- The upper half of a drone's infrared obstacle sensor. Four LEDs flash outward, and one receiver must see echoes from all round but no light straight from the LEDs.
- Datum: receiver's axis, z = 0 at the joint with the lower half; y aft.
- LEDs of 3 mm lie in the joint plane: two along x, one forward, one aft.
- Board's upper face at z = -2.5, screw holes at (±7, -5.3), screws from below. A row of solder joints crosses at y = 4.2.
- Receiver: 4.8 across with a domed top at z = 8.6, and a 5.6 flange up to z = 1.0.
- The lower half's rim is 24.4 wide at y = -20.8, 27 in the middle and 23.4 at y = 11.9. Four tabs stand 1 high just inside its wall.
- Front window: 22.3 x 9, 1.1 thick.
- Handled whenever the unit is plugged in. 200,000 a year.

Stray light is the main problem, because the LEDs sit in the same small box as the receiver. A tube moulded into the cap surrounds the receiver and seats on the board, so light inside the box can't reach it. Its wall is about 1.4 mm round the dome's hole and 1 mm round the flange, and thins to 0.5 mm at the board, which keeps it clear of the solder joints.

The cap's top is 5.75 mm above the joint, so the whole dome stands free and sees all round. The hole narrows from 5.0 mm to 4.9 mm at the top and is smaller than the flange, which stays inside.

Two bosses reach down to the board. Screws from below clamp it and close the unit together, leaving the top clean. The rim has half of the collars for the side and rear LEDs and half the window's seat.

It is moulded in opaque ABS with 1.1 mm walls. A shallow crease runs along each side of the top, and the wall is thickened beneath it.

The model, in FreeCAD:

```python
"""Pod cap. The receiver's axis stands at x = 0, y = -31.2, and the joint with the lower half lies at z = 56.3."""

import math
import FreeCAD as App
import Part
from FreeCAD import Vector

WALL = 1.1
DRAFT = 1.0
GAP = 0.15  # between mouldings that move or slip together
PILOT_D = 1.1
BOSS_D = 3.2
POD_Z, POD_EYE_Y, POD_EYE_D, POD_SIDE_X, POD_REAR_Y = 56.3, -31.2, 5.0, 14.6, -17.3
POD_ROWS = [(-52.0, 12.2, 5.55), (-42.0, 13.2, 5.7), (-32.0, 13.5, 5.75), (-24.0, 12.8, 5.65), (-19.3, 11.7, 5.45)]  # y, half width, half height
POD_WINDOW_T, POD_SCREW = 1.1, (7.0, -36.5)
POD_CREASE_X, POD_CREASE_DEPTH, POD_CREASE_R = (6.9, 7.5, 8.2), 0.45, 380.0
POD_BOARD_Z = 53.0
EMITTER_D = 3.0
RECEIVER_D = 4.8
RECEIVER_FLANGE_D = 5.6
SMALL_T = 0.8


def oblong(x0, x1, y0, y1, z):
    return Part.makePolygon([Vector(x0, y0, z), Vector(x1, y0, z), Vector(x1, y1, z), Vector(x0, y1, z), Vector(x0, y0, z)])


def prism(d, at, start, end, draft=DRAFT):
    """The round prism from one level to another; it narrows on its way by the draft."""
    height = abs(end - start)
    tip = d / 2 - height * math.tan(math.radians(draft))
    return Part.makeCone(d / 2, tip, height, Vector(at[0], at[1], start), Vector(0, 0, 1 if end > start else -1))


def faceted(facets, inside, wall=0.0):
    """The convex body behind facets of three corners each, less a wall."""
    body = Part.makeBox(240, 240, 100, Vector(-120, -120, -20))
    for a, b, c in facets:
        out = (b - a).cross(c - a)
        out.normalize()
        if out.dot(a - inside) < 0:
            out = out * -1
        place = App.Placement(a - out * wall, App.Rotation(Vector(0, 0, 1), out))
        beyond = Part.makeBox(400, 400, 400, Vector(-200, -200, 0))
        body = body.cut(beyond.transformed(place.toMatrix()))
    return body


def across(a, b):
    """A facet that runs along x through two points (y, z)."""
    return [Vector(0, *a), Vector(1, *a), Vector(0, *b)]


def flipped(point):
    return Vector(-point.x, point.y, point.z)


def pair(solid):
    return [solid, solid.mirror(Vector(0, 0, 0), Vector(1, 0, 0))]


def bezier(points):
    curve = Part.BezierCurve()
    curve.setPoles(points)
    return curve.toShape()


def smooth(rows, count):
    """Rows at even steps of their first number, on curves that pass through the given rows without overshoot."""
    rates = [[(v - u) / (b[0] - a[0]) for u, v in zip(a, b)] for a, b in zip(rows, rows[1:])]
    slopes = [rates[0], *([2 * p * q / (p + q) if p * q > 0 else 0 for p, q in zip(a, b)] for a, b in zip(rates, rates[1:])), rates[-1]]
    out = []
    for i in range(count):
        s = rows[0][0] + (rows[-1][0] - rows[0][0]) * i / (count - 1)
        k = min(sum(r[0] <= s for r in rows) - 1, len(rows) - 2)
        h = rows[k + 1][0] - rows[k][0]
        t = (s - rows[k][0]) / h
        weights = ((1 + 2 * t) * (1 - t) ** 2, t * (1 - t) ** 2 * h, t * t * (3 - 2 * t), t * t * (t - 1) * h)
        out.append([sum(w * v for w, v in zip(weights, values)) for values in zip(rows[k], slopes[k], rows[k + 1], slopes[k + 1])])
    return out


def pod_body(side, wall=0.0):
    """The cap (1) or the base (-1): a flat top with round sides, which reaches 1 past the seam."""
    sections = []
    for y, w, h in smooth(POD_ROWS, 8):
        flat, foot = w - h + 0.3, POD_Z - side * (1 + wall)
        r, edge, top = h - 0.3 - wall, w - wall, POD_Z + side * (h - wall)
        lean = 0.03 * (1 + wall)
        points = [
            Vector(edge + lean, y, foot),
            Vector(edge - 0.01, y, POD_Z + side * 0.3),
            Vector(edge - 0.08, y, top - side * 0.45 * r),
            Vector(flat + 0.55 * r, y, top - side * 0.55),
            Vector(flat, y, top),
        ]
        other = [flipped(p) for p in points[::-1]]
        sections.append(Part.Wire([
            Part.makeLine(points[0], points[1]),
            bezier(points[1:]),
            Part.makeLine(points[4], other[0]),
            bezier(other[:4]),
            Part.makeLine(other[3], other[4]),
            Part.makeLine(other[4], points[0]),
        ]))
    front, rear = POD_ROWS[0][0] + (wall and POD_WINDOW_T + 0.2), POD_ROWS[-1][0]
    ends = [across((front, POD_Z), (front + 0.1, POD_Z + side * 6)), across((rear - 0.05, POD_Z), (rear - 0.5, POD_Z + side * 6))]
    loft = Part.makeLoft(sections, True, False, False, 8)
    return loft.common(faceted(ends, Vector(0, POD_EYE_Y, POD_Z), wall)).Solids[0]


def pod_window(start, end, play=0.0):
    _, w, h = POD_ROWS[0]
    x, z = w - 1.05 + play, h - 1.05 + play
    block = Part.makeBox(2 * x, end - start, 2 * z, Vector(-x, start, POD_Z - z))
    return block.makeFillet(h - 1.2 + play, [e for e in block.Edges if e.BoundBox.YLength > 1])


def pod_recess(side):
    """The window's seat, a little deeper at the seam."""
    front, seat = POD_ROWS[0][0], POD_ROWS[0][0] + POD_WINDOW_T + 0.2
    floor = faceted([across((seat + 0.05, POD_Z), (seat, POD_Z + side * 4.6))], Vector(0, front, POD_Z))
    return floor.common(pod_window(front - 1, seat + 1, 0.05)).Solids[0]


def pod_half(side):
    """What cap and base share: the shell, the window's recess and the halves of the emitters' collars."""
    front, rear, bore = POD_ROWS[0][0], POD_ROWS[-1][0], EMITTER_D + 0.1
    eye, tail = Vector(POD_SIDE_X, POD_EYE_Y, POD_Z), Vector(0, POD_REAR_Y, POD_Z)
    along_x, along_y = Vector(-1, 0, 0), Vector(0, -1, 0)

    half = pod_body(side)
    half = half.fuse(Part.makeCylinder(POD_EYE_D / 2, 2 * POD_SIDE_X, eye, along_x)).removeSplitter()
    half = half.fuse(Part.makeCylinder(POD_EYE_D / 2, POD_REAR_Y - rear + 1, tail, along_y)).removeSplitter()
    half = half.cut(pod_body(side, WALL))
    half = half.common(Part.makeBox(240, 240, 100, Vector(-120, -120, POD_Z if side > 0 else POD_Z - 100)))
    half = half.cut(pod_recess(side))
    half = half.cut(Part.makeCylinder(bore / 2, 2 * POD_SIDE_X, eye, along_x))
    half = half.cut(Part.makeCylinder(bore / 2, POD_REAR_Y - front, tail, along_y))
    return half.removeSplitter()


top = POD_Z + POD_ROWS[2][2]
cap = pod_half(1)

# A crease along each side of the top runs out at both ends; the wall is thickened under it
inner, deepest, outer = POD_CREASE_X
x0, x1, y0, y1 = inner - 0.4, outer + 0.2, POD_EYE_Y - 15, POD_EYE_Y + 9
z0, z1 = top - WALL - POD_CREASE_DEPTH, top - 0.7
lean = (z1 - z0) * math.tan(math.radians(10))
pad = Part.makeLoft([oblong(x0 + lean, x1 - lean, y0 + lean, y1 - lean, z0), oblong(x0, x1, y0, y1, z1)], True, True)
cap = cap.fuse(pair(pad)).removeSplitter()

rim = POD_CREASE_R - 2 * POD_CREASE_DEPTH
axis_z = top - POD_CREASE_DEPTH + POD_CREASE_R
crease = Part.makeCone(rim, POD_CREASE_R, 2 * (deepest - inner), Vector(2 * inner - deepest, POD_EYE_Y, axis_z), Vector(1, 0, 0)) if False else None
start, end = 2 * inner - deepest, 2 * outer - deepest
crease = Part.makeCone(rim, POD_CREASE_R, deepest - start, Vector(start, POD_EYE_Y, axis_z), Vector(1, 0, 0))
crease = crease.fuse(Part.makeCone(POD_CREASE_R, rim, end - deepest, Vector(deepest, POD_EYE_Y, axis_z), Vector(1, 0, 0)))
cap = cap.cut(pair(crease)).removeSplitter()

# The receiver stands in a tube that seats on the board and shields it from the emitters; its tapered end clears the header's joints. Screw bosses
seat, r = POD_BOARD_Z + SMALL_T, RECEIVER_FLANGE_D / 2 + GAP
tube = Part.makeCone(r + 0.5, r + 0.9, 1.2, Vector(0, POD_EYE_Y, seat))
tube = tube.fuse(Part.makeCone(r + 0.9, r + 0.97, top - 0.6 - seat - 1.2, Vector(0, POD_EYE_Y, seat + 1.2)))
cap = cap.fuse(tube).removeSplitter()
cap = cap.cut(prism(2 * r, (0, POD_EYE_Y), seat, POD_Z + 1.6, draft=0.6))
cap = cap.cut(prism(RECEIVER_D + 0.25, (0, POD_EYE_Y), POD_Z, top + 1, draft=0.6))
cap = cap.fuse(pair(prism(BOSS_D + 0.2, POD_SCREW, top - 0.7, seat))).removeSplitter()
cap = cap.cut(pair(Part.makeCylinder(PILOT_D / 2, top - 2 - POD_BOARD_Z, Vector(*POD_SCREW, POD_BOARD_Z))))

result = cap.removeSplitter()
Part.show(result)
```
